Cooling air for the drone's motor controllers comes from one axial fan at the foot of an upright duct. Your part carries that fan and guards its inlet.

The fan is 120 mm square, 38 mm deep and weighs 0.32 kg. It has four 4.3 mm holes on a 105 mm square and a 115.6 mm air duct. It draws air from below, and above its lower face its hub runs 0.5 mm clear and its blades 1.9 mm. Leads of 7 mm and thicker, and twigs, must not get in.

From the fan's axis, the duct's end walls are 78 mm away on two sides, and the panels' inner faces are 80 mm away on the other two. Each panel has two M4 screws, 110 mm apart, 10 mm above the fan's lower face. Only the outside of the panels can be reached when the duct is closed. Make ten a year.

One bent sheet carries the fan and keeps the leads out. It is 2 mm 5052, laser-cut, with a 22 mm flange up each side to meet the panels. Press-in M4 nuts in the flanges let the panels' screws be driven from outside. The tray is 154 mm long, so 1 mm stays free at each end wall.

The guard against leads is cut in the same pass. It has eleven slots, 6 mm wide, which stop a 7 mm lead, with bars of 3.5 mm between them. Each slot is as long as the fan's round duct allows at its place, less a margin of about 2 mm. About 57 % of the duct's circle is open, and the bars cost some airflow.

The slots alone don't keep all twigs out: one thinner than 6 mm would pass endwise and reach the blades. So a 120 mm square of woven stainless mesh, with 2 mm openings and 0.5 mm wire, lies under the tray, and only stalks thinner than 2 mm still pass. The fan's screws hold it, through 4.5 mm holes cut in the mesh and with 12 mm washers under their heads. Washer, mesh, sheet, the fan's 4 mm flange and a 5 mm lock nut make 1 + 1 + 2 + 4 + 5 = 13 mm, so the screws are M4 x 16. Slots and mesh together leave about 37 % of the duct's circle open. The mesh costs more airflow, so the flow must be measured with it on. The program below draws the bent sheet alone, so mesh, washers and screws must be ordered by the sizes given here.

Four 4.5 mm holes on the 105 mm square take the fan's screws from below. The flanges stand 18 mm clear of the fan's sides, which leaves room for the nuts.

CAD program (CadQuery, mm):

```python
"""Fan tray. The fan's axis is at x = 322, y = 0; the tray's underside is z = 350 and the fan's lower face z = 352.
The duct's end walls lie toward -x and +x, the panels toward -y and +y."""

import math
import cadquery as cq

SHEET, SHEET_R, FLANGE, FLANGE_SCREW = 2, 2, 22, 10
RACK_X = (222, 422)
RACK_HALF = 80
PANEL_GAP = 1
M4_HOLE = 4.5
CLINCH_HOLE = 5.4
TRAY_Z, TRAY_SCREW_PITCH, GRILLE_SLOT = 350, 110, 6
FAN_P = 105  # pitch of the four screw holes
FAN_BORE = 115.6  # air duct's inner diameter

RACK_MIDDLE = sum(RACK_X) / 2
DUCT_X = (RACK_X[0] + FLANGE, RACK_X[1] - FLANGE)  # the duct's end walls, whose flanges point outward
TRAY_SCREW_Z = TRAY_Z + FLANGE - FLANGE_SCREW


def channel(section, half, leg):
    """The section of a bent channel: its back lies on x, its legs rise along y."""
    outer_r = SHEET_R + SHEET
    return (
        section.moveTo(-half, leg)
        .vLineTo(outer_r)
        .tangentArcPoint((outer_r, -outer_r))
        .hLineTo(half - outer_r)
        .tangentArcPoint((outer_r, outer_r))
        .vLineTo(leg)
        .hLine(-SHEET)
        .vLineTo(outer_r)
        .tangentArcPoint((-SHEET_R, -SHEET_R))
        .hLineTo(outer_r - half)
        .tangentArcPoint((-SHEET_R, SHEET_R))
        .vLineTo(leg)
        .close()
    )


def grille_cuts():
    cuts = cq.Workplane("XY", origin=(RACK_MIDDLE, 0, TRAY_Z))
    for row in range(-5, 6):
        y = row * (GRILLE_SLOT + 3.5)
        length = round(2 * math.sqrt((FAN_BORE / 2 - 2) ** 2 - y**2))
        cuts = cuts.moveTo(0, y).slot2D(length, GRILLE_SLOT)
    # the fan's screws also hold the woven mesh under the tray
    return cuts.rarray(FAN_P, FAN_P, 2, 2).circle(M4_HOLE / 2).extrude(SHEET)


start, end = DUCT_X[0] + PANEL_GAP, DUCT_X[1] - PANEL_GAP
clinch_holes = (
    cq.Workplane("XZ", origin=(RACK_MIDDLE, 0, TRAY_SCREW_Z))
    .rarray(TRAY_SCREW_PITCH, 1, 2, 1)
    .circle(CLINCH_HOLE / 2)
    .extrude(RACK_HALF + SHEET, both=True)
)

result = (
    channel(cq.Workplane("YZ", origin=(start, 0, TRAY_Z)), RACK_HALF, FLANGE)
    .extrude(end - start)
    .cut(grille_cuts())
    .cut(clinch_holes)
)
```
